A small round motor lies on the plastic deck of a toy car, and this part holds it there. A child fits it with a screwdriver.

Datum: the deck's surface under the middle of the motor; x across the can, y along its shaft.
- The can is 24.4 mm in diameter and 12 mm long. Can, deck and this part may together be off by 0.25 mm in height.
- The shaft leaves one end at a height of 12.2 mm.
- The deck has screw holes at x ±15, y ±2.5, for 2.3 mm screws with 4.6 mm washer heads.
- The can must not turn under 0.5 mN m, nor slide more than 0.5 mm along its shaft.
- There is 33 mm of height above the deck.
- No sharp edges within a child's reach.
- 200,000 a year.

A rigid saddle would be loose on a small can and would strain the screws on a large one, so this one is a spring. It is bent from 0.35 mm DC01 strip and is 12 mm wide; the flat blank is about 16.8 mm across the tabs. Its crown sits 0.3 mm lower than the can's top, and the arch stands up to about 0.7 mm clear at the shoulders, which leaves it free to flex. I estimate 20 N with the screws home, and 3 N at the worst sizes, still to be tested. With friction of 0.15 at crown and deck, 3 N holds 2 x 0.15 x 3 x 12.2 = 11 mN m.

The crown is flat for 4.4 mm, so that a tab can be bent down at each edge. The tabs stand 12.4 mm apart and leave the can 0.4 mm, well clear of the shaft.

Each foot has two 2.5 mm holes and rounded corners. The tabs' four lower corners have a radius of 0.5 mm, like the feet: left square, they could scratch a child who holds the loose strap, and tumbling alone wouldn't round them enough. A progressive die suits the volume. Tumbling takes off the burrs, and nickel keeps off rust.

The part in FreeCAD (millimetres):

```python
"""Motor strap."""

import FreeCAD as App
import Part
from FreeCAD import Vector

GRID = 5  # pitch of the deck's holes
STRAP_T = 0.35
STRAP_W = 12
STRAP_L = 35.4
STRAP_SPAN = 24.6  # between the legs
STRAP_CROWN_W = 4.4  # flat, so that the tabs can be bent from it
STRAP_ARCH_R = (STRAP_SPAN - STRAP_CROWN_W) / 2
STRAP_BEND_R = 0.2
STRAP_CORNER_R = 0.5  # on feet and tabs, which a child handles
STRAP_SQUEEZE = 0.3
STRAP_HOLE_D = 2.5
STRAP_HOLE_SPAN = 6 * GRID
STRAP_TAB_W = 4.2
STRAP_TAB_H = 2.4
MOTOR_D = 24.4
STRAP_H = MOTOR_D - STRAP_SQUEEZE


def lines(*points):
    """Edges of the open polyline through the points."""
    return [Part.LineSegment(a, b).toShape() for a, b in zip(points, points[1:])]


def quarter(start, centre, end):
    """Quarter circle from start to end, as a list of one edge."""
    middle = (start - centre) + (end - centre)
    middle.normalize()
    return [Part.Arc(start, centre + middle * (start - centre).Length, end).toShape()]


inner, outer, top = STRAP_SPAN / 2, STRAP_SPAN / 2 + STRAP_T, STRAP_H + STRAP_T
tab_y, arch_z = STRAP_W / 2 + STRAP_BEND_R, STRAP_H - STRAP_ARCH_R
bend_x, bend_z = outer + STRAP_BEND_R, STRAP_T + STRAP_BEND_R


def xz(x, z):
    return Vector(x, -STRAP_W / 2, z)


bend = xz(bend_x, bend_z)
arch = xz(STRAP_CROWN_W / 2, arch_z)
profile = Part.Wire(
    lines(xz(STRAP_L / 2, 0), xz(bend_x, 0))
    + quarter(xz(bend_x, 0), bend, xz(inner, bend_z))
    + lines(xz(inner, bend_z), xz(inner, arch_z))
    + quarter(xz(inner, arch_z), arch, xz(STRAP_CROWN_W / 2, STRAP_H))
    + lines(xz(STRAP_CROWN_W / 2, STRAP_H), xz(0, STRAP_H), xz(0, top), xz(STRAP_CROWN_W / 2, top))
    + quarter(xz(STRAP_CROWN_W / 2, top), arch, xz(outer, arch_z))
    + lines(xz(outer, arch_z), xz(outer, bend_z))
    + quarter(xz(outer, bend_z), bend, xz(bend_x, STRAP_T))
    + lines(xz(bend_x, STRAP_T), xz(STRAP_L / 2, STRAP_T), xz(STRAP_L / 2, 0))
)
half = Part.Face(profile).extrude(Vector(0, STRAP_W, 0))
strap = half.fuse(half.mirror(Vector(0, 0, 0), Vector(1, 0, 0))).removeSplitter()
strap = strap.makeFillet(STRAP_CORNER_R, [
    e for e in strap.Edges
    if abs(e.CenterOfMass.x) > STRAP_L / 2 - 0.01 and abs(e.CenterOfMass.y) > STRAP_W / 2 - 0.01
])


# a tab over each end of the can
def yz(y, z):
    return Vector(-STRAP_TAB_W / 2, y, z)


bend_z = STRAP_H - STRAP_BEND_R
bend = yz(STRAP_W / 2, bend_z)
profile = Part.Wire(
    lines(yz(STRAP_W / 2 - 1, STRAP_H), yz(STRAP_W / 2, STRAP_H))
    + quarter(yz(STRAP_W / 2, STRAP_H), bend, yz(tab_y, bend_z))
    + lines(yz(tab_y, bend_z), yz(tab_y, top - STRAP_TAB_H),
            yz(tab_y + STRAP_T, top - STRAP_TAB_H), yz(tab_y + STRAP_T, bend_z))
    + quarter(yz(tab_y + STRAP_T, bend_z), bend, yz(STRAP_W / 2, top))
    + lines(yz(STRAP_W / 2, top), yz(STRAP_W / 2 - 1, top), yz(STRAP_W / 2 - 1, STRAP_H))
)
tab = Part.Face(profile).extrude(Vector(STRAP_TAB_W, 0, 0))
tab = tab.makeFillet(STRAP_CORNER_R, [
    e for e in tab.Edges
    if abs(e.CenterOfMass.z - (top - STRAP_TAB_H)) < 0.01
    and abs(e.CenterOfMass.x) > STRAP_TAB_W / 2 - 0.01
])
strap = strap.multiFuse([tab, tab.mirror(Vector(0, 0, 0), Vector(0, 1, 0))]).removeSplitter()

holes = [
    Part.makeCylinder(STRAP_HOLE_D / 2, STRAP_T, Vector(x, y, 0))
    for x in (-STRAP_HOLE_SPAN / 2, STRAP_HOLE_SPAN / 2)
    for y in (-GRID / 2, GRID / 2)
]
result = strap.cut(holes)
Part.show(result)
```
